- Catches water seeping past a pump's rod gland and passes it to a drain tube. Datum: the shoulder it rests on, z = 0, and the pump's axis.
- Stuffing box: 14 mm outside, from z = 0 to 14. A 17.5 mm lock ring is then screwed down on its end.
- O-ring, 14 x 1.5 mm, on the box: no water may pass down inside the tray.
- Cover below: a 3 mm spring pin stands 2 mm above z = 0, 12 mm from the axis and 135 degrees clockwise from the drain, seen from above. Its free end opens to as much as 3.5 mm.
- Drain tube: 5 mm outside, leaving at the side away from the column, 22 degrees from vertical. A pulled hose puts 30 N on its tip, 27.6 mm from the axis.
- A hand may press 50 N on the rim.
- Room: 28 mm radius, because of a column.
- Must lift off to reach screws beneath. 300 a year, in view.

Sealing, soldering and a pin hole all need thickness, so thin sheet won't do. I turn the tray from C360 brass bar and nickel plate it after soldering the drain.

The floor is 4 mm thick. It holds the O-ring's groove, 16.4 mm across, which squeezes the 1.5 mm cord to 1.2 mm. It also takes a 3.6 mm blind hole for the pin. The spring pin's free end opens to as much as 3.5 mm: a 3.1 mm hole, made to the pin's nominal 3 mm, would be up to 0.4 mm too small, and the tray would jam on it. A pulled drain hose gives 30 x 27.6 = 830 N mm, which the pin meets with 69 N at 12 mm. The lock ring therefore feels no twist.

The dish is 40 mm across and 5 mm deep, with a rounded corner that leads water to the drain's 5.1 mm hole. A 3 mm bead stiffens the rim, 45.4 mm over all. The hub slides over the box with 0.1 mm of play and ends 0.2 mm below the lock ring: captive, never clamped, and free once gland and ring are off.

CAD program (FreeCAD, mm):

```python
"""Drip tray. Its hub slips over the stuffing box; without the gland it lifts off and frees the cover screws."""

import math

import FreeCAD as App
import Part
from FreeCAD import Vector

SOLDER_GAP = 0.1
EDGE = 0.3
NECK_Z = 8
BOX_Z = 22
BOX_D = 14
TRAY_R, TRAY_BEND, TRAY_BEAD, TRAY_BEAD_AT, TRAY_HUB_D = 20.8, 7.5, 1.5, 21.2, 16
TRAY_H = TRAY_BEND + TRAY_BEAD
TRAY_FLOOR, DISH_R = 4, 20  # a thick floor, level with the drain's mouth
TRAY_BORE, TRAY_HUB_L = BOX_D + 0.1, BOX_Z - NECK_Z - 0.2  # the hub ends short of the lock ring
SEAL_GROOVE_D = 16.4
SEAL_GROOVE_W = 2
KEY_AT = Vector(12 * math.cos(math.radians(45)), 12 * math.sin(math.radians(45)), 0)
KEY_HOLE = 3.6  # clears the spring pin's free end, which opens to as much as 3.5
KEY_HOLE_L = 2.3
DRAIN_D = 5
DRAIN_ANGLE = 22
DRAIN_AT = Vector(-17.5, 0, 5)
DRAIN = App.Placement(DRAIN_AT, App.Rotation(Vector(0, 1, 0), DRAIN_ANGLE))

# the bend runs up into the underside of the bead
bend_x = TRAY_R - TRAY_BEND
bead_x = bend_x + math.sqrt(TRAY_BEND**2 - TRAY_BEAD**2)
bend_mid = -(math.pi / 2 + math.asin(TRAY_BEAD / TRAY_BEND)) / 2
p0 = Vector(0, 0, 0)
p1 = Vector(bend_x, 0, 0)
p2 = Vector(
    bend_x + TRAY_BEND * math.cos(bend_mid), 0, TRAY_BEND + TRAY_BEND * math.sin(bend_mid)
)
p3 = Vector(bead_x, 0, TRAY_BEND - TRAY_BEAD)
p4 = Vector(TRAY_BEAD_AT, 0, TRAY_BEND - TRAY_BEAD)
p5 = Vector(TRAY_BEAD_AT + TRAY_BEAD, 0, TRAY_BEND)
p6 = Vector(TRAY_BEAD_AT, 0, TRAY_H)
p7 = Vector(0, 0, TRAY_H)
profile = Part.Wire(
    [
        Part.LineSegment(p0, p1).toShape(),
        Part.Arc(p1, p2, p3).toShape(),
        Part.LineSegment(p3, p4).toShape(),
        Part.Arc(p4, p5, p6).toShape(),
        Part.LineSegment(p6, p7).toShape(),
        Part.LineSegment(p7, p0).toShape(),
    ]
)
tray = Part.Face(profile).revolve(Vector(0, 0, 0), Vector(0, 0, 1), 360)

dish = Part.makeCylinder(DISH_R, BOX_Z - TRAY_FLOOR, Vector(0, 0, TRAY_FLOOR))
bottom_edges = [e for e in dish.Edges if e.BoundBox.ZMax < BOX_Z / 2]
dish = dish.makeFillet(TRAY_H - TRAY_FLOOR, bottom_edges)

hub = Part.makeCylinder(TRAY_HUB_D / 2, TRAY_HUB_L)
top_edges = [e for e in hub.Edges if e.BoundBox.ZMin > TRAY_HUB_L / 2]
hub = hub.makeChamfer(EDGE, top_edges)

bore = Part.makeCylinder(TRAY_BORE / 2, BOX_Z + 2, Vector(0, 0, -1))
seal_groove = Part.makeCylinder(
    SEAL_GROOVE_D / 2, SEAL_GROOVE_W, Vector(0, 0, (TRAY_FLOOR - SEAL_GROOVE_W) / 2)
)
key_hole = Part.makeCylinder(KEY_HOLE / 2, KEY_HOLE_L, KEY_AT)
drain = Part.makeCylinder(
    (DRAIN_D + SOLDER_GAP) / 2, 2 * DRAIN_D, Vector(0, 0, DRAIN_D / 2 - 2 * DRAIN_D)
)
drain.Placement = DRAIN.multiply(drain.Placement)

result = tray.cut(dish).fuse(hub).removeSplitter()
result = result.cut(bore).cut(seal_groove).cut(key_hole).cut(drain).removeSplitter()
Part.show(result)
```
